The rear top of a welded machine pedestal slopes down by 190 mm over a depth of 458 mm and is open between two side plates 1,126 mm apart. At its head an upright plate stands between them, level with their top; at its foot a 3 mm door lies against their rear edges, with its top 22 mm below the end of the slope. This part closes it against weld spatter, grinding dust and dropped tools, and must bear 1 kN, spread along the slope at mid-width, when a fitter leans on it. It stays in place for good, and 20 a year are needed.

A fixed cover over a flat slope needs no folds or screws: a plain plate, welded to both sides and sealed at the head, is enough.

The slope is √(458² + 190²) = 496 mm long. The plate is 505 mm, which leaves about 3 mm at the head for fitting and carries the foot 12 mm past the end of the slope, and its 1,126 mm width fills the gap between the sides. A plate of 490 mm would stop about 3 mm short of the door, so that what slides down could fall behind it. This one reaches at least 6 mm beyond the door's outer face and sheds it outside; the slot of about 15 mm that stays open above the door lies under this overhang, out of the way of what falls. The gap at the head would let dust in too, so it is filled with paintable sealant over its whole width, after the pedestal's stress relief and before painting.

The fitter's weight sets the thickness. Taken as a simple beam, 1 kN in the middle gives 282 N m. In 5 mm plate that is 134 MPa, below the 235 MPa yield of S235. In 3 mm it would be 372 MPa, and the roof would stay dented. The welded edges help further.

It is laser-cut, weighs 22 kg and is painted with the pedestal.

The part in build123d (millimetres):

```python
"""Pedestal roof."""

from build123d import *

MIDDLE = (0, 0)
PEDESTAL_W = 1150
PEDESTAL_T = 12
PEDESTAL_IN = PEDESTAL_W - 2 * PEDESTAL_T
ROOF = (PEDESTAL_IN, 505, 5)  # its foot reaches past the door; the gap at its head is sealed


def slab(width, depth, thickness, radius=0, centre=MIDDLE, bore=0, z=0, mode=Mode.ADD):
    with BuildSketch(Plane.XY.offset(z)) as outline:
        with Locations(centre):
            RectangleRounded(width, depth, radius) if radius else Rectangle(width, depth)
            if bore:
                Circle(bore / 2, mode=Mode.SUBTRACT)
    extrude(outline.sketch, thickness, mode=mode)


with BuildPart() as part:
    slab(*ROOF)

result = part.part
```
